- Takes torque from one planet carrier and drives the four planets of the next stage.
- Datum: the carrier's front face.
- Carrier: 6 mm thick, with a through bore of 19 internal teeth that match module 0.8 at 20°, tips on 13.6 mm and roots on 15.6 mm. Another gear turns 0.25 mm behind its rear face.
- Planets: 21 teeth of module 0.8, centres at radius 16 mm, with faces from 3.15 to 12.15 mm ahead of the datum.
- The next carrier's disc lies 12.5 mm ahead and turns more slowly.
- A washer of 17.2 mm bore lies against the datum face, round the gear.
- Torque 12 N m at stall, 4.8 N m working, reversing; up to 825 rpm in grease.
- The planets locate it; it has no bearing.
- 300 a year.

Carrier and planets both ask for 19 teeth of module 0.8, so one hobbing pass from end to end makes gear and spline together. The rear 5.75 mm is then turned down to 15.63 mm over the tips and pressed into the carrier's 15.6 mm roots. The full 16.8 mm teeth ahead of it form the shoulder that sets the depth.

At stall each planet takes 12,000 / 7.6 / 4 = 395 N. Over about 8.3 mm of face that makes some 190 MPa at the tooth root, for which 16MnCr5, case-hardened, is ample.

The gear is 17.7 mm long. It ends 0.25 mm inside the carrier's rear face and 0.55 mm short of the next disc, so it rubs on neither. A 0.5 mm chamfer on the free end helps it find the planets during assembly.

CAD program (build123d, mm):

```python
"""Middle sun.

Its free end lies on z = 0, and z points to the rear: the carrier's front face, the brief's datum, is at z = 11.95.
"""

import math
from types import SimpleNamespace as Sizes
from build123d import *

FRONT_L = 29
EDGE = 0.3  # broken edges, small lead-ins
LEAD = 0.5  # lead-in of seats and spigots
SOCKET_L = 10
PRESSURE_ANGLE, BACKLASH = 20, 0.04
HK0408 = Sizes(bore=4, d=8, width=8, needles=8)  # drawn cup needle bearings, on h6 pins as their raceway
HK0709 = Sizes(bore=7, d=11, width=9, needles=13)
FAST = Sizes(module=0.6, sun=18, planet=21, ring=60, planets=3, ring_bore=35.1, bearing=HK0408, carrier_d=34, spline_d=11.2, spline_bore=9.6)  # stages 1 and 2: 4.33 : 1 each
SLOW = Sizes(module=0.8, sun=19, planet=21, ring=61, planets=4, ring_bore=47.5, bearing=HK0709, carrier_d=46.5, spline_d=15.6, spline_bore=13.6)  # stages 3 and 4: 4.21 : 1 each
GEARS = {1: FAST, 2: FAST, 3: SLOW, 4: SLOW}
ROWS = {1: 1, 2: 1, 3: 1, 4: 3}  # needle bearings side by side in a planet
CHEEK = {1: 4, 2: 6, 3: 4.3, 4: 5}  # a carrier's disc in front of its planets
PIN_L = {1: 12, 2: 14, 3: 16, 4: 36}  # the carriers of stages 3 and 4 are cages as long as their pins, and hold them at both ends
WINDOW_PLAY = 0.1
SPLINE_PRESS, SPLINE_SHORT = 0.03, 0.25  # a spline ends short of its carrier's rear face
SUN_CLEAR = 0.2  # how far a sun's free end lies behind the front faces of its planets
FIRST_SUN_L = 6
WASHER_T = 0.5
FLOAT = 0.05  # end play at each thrust face
FACE = {stage: ROWS[stage] * g.bearing.width for stage, g in GEARS.items()}
CAGE_Y = FRONT_L + SOCKET_L + EDGE + WINDOW_PLAY - CHEEK[4]  # front face of the last carrier; places along the axis count from the front of the housing
CAGE_END = CAGE_Y + PIN_L[4]
CARRIER_Y = {4: CAGE_Y, 3: CAGE_END + FLOAT + WASHER_T}
CARRIER_Y[2] = CARRIER_Y[3] + PIN_L[3] + FLOAT + WASHER_T
CARRIER_Y[1] = CARRIER_Y[2] + PIN_L[2] + 2 * FLOAT + WASHER_T
PLANET_Y = {stage: CARRIER_Y[stage] + CHEEK[stage] + (FLOAT if g is FAST else WINDOW_PLAY) for stage, g in GEARS.items()}
SUN_Y = {stage: PLANET_Y[stage] + SUN_CLEAR for stage in (2, 3, 4)}
SUN_L = {stage: CARRIER_Y[stage - 1] + CHEEK[stage - 1] - SPLINE_SHORT - y for stage, y in SUN_Y.items()}
THRUST_Y = PLANET_Y[1] + FACE[1] + FLOAT
SUN_Y[1] = THRUST_Y - 2 * FLOAT - FIRST_SUN_L


def section(outline):
    """Half section of a turned piece."""
    with BuildSketch(Plane.XZ) as half:
        Polygon(*[(d / 2, z) for d, z in outline], align=None)
    return half.sketch


def land(d, start, end, front=0.0, rear=0.0):
    """A diameter from start to end with a chamfer at either end; a bore's chamfers are negative."""
    return ([(d - 2 * front, start), (d, start + abs(front))] if front else [(d, start)]) + ([(d, end - abs(rear)), (d - 2 * rear, end)] if rear else [(d, end)])


def polar(r, degrees):
    return r * math.cos(math.radians(degrees)), r * math.sin(math.radians(degrees))


def tip_diameter(module, teeth):
    return module * (teeth + 2)


def half_tooth(module, teeth, r, thinner):
    """Half the angle that an involute tooth takes at radius r."""
    alpha, pitch_r = math.radians(PRESSURE_ANGLE), module * teeth / 2
    roll = math.acos(min(pitch_r * math.cos(alpha) / r, 1))
    thickness = module * math.pi / 2 - thinner
    return math.degrees(thickness / (2 * pitch_r) + math.tan(alpha) - alpha - math.tan(roll) + roll)


def tooth_gaps(module, teeth):
    """The gaps of a spur gear with a tooth on +x."""
    root = module * (teeth / 2 - 1.25)
    base = module * teeth / 2 * math.cos(math.radians(PRESSURE_ANGLE))
    foot, top = root + 0.25 * module, tip_diameter(module, teeth) / 2 + 0.15
    start = max(base, foot)
    side = lambda r, way: polar(r, way * (180 / teeth - half_tooth(module, teeth, r, BACKLASH)))
    with BuildSketch(mode=Mode.PRIVATE) as gap:
        with BuildLine():
            for way in (1, -1):
                Spline(*[side(start + (top - start) * (k / 5) ** 1.5, way) for k in range(6)])
                if foot < start:
                    Line(side(foot, way), side(start, way))
            ThreePointArc(side(foot, 1), (root, 0), side(foot, -1))
            Line(side(top, 1), side(top, -1))
        make_face()
    with BuildSketch() as gaps:
        with PolarLocations(0, teeth, start_angle=180 / teeth):
            add(gap.sketch)
    return gaps.sketch


def sun_outside(stage):
    g, shoulder = GEARS[stage], CARRIER_Y[stage - 1] - SUN_Y[stage]
    return land(tip_diameter(g.module, g.sun), 0, shoulder, LEAD) + land(g.spline_d + SPLINE_PRESS, shoulder, SUN_L[stage], rear=EDGE)


stage = 3

g = GEARS[stage]
with BuildPart() as gear:  # hobbed from end to end and pressed into its carrier, not shaped on it
    revolve(section([(0, 0)] + sun_outside(stage) + [(0, SUN_L[stage])]), Axis.Z)
    extrude(tooth_gaps(g.module, g.sun), SUN_L[stage], dir=(0, 0, 1), mode=Mode.SUBTRACT)

result = gear.part
```
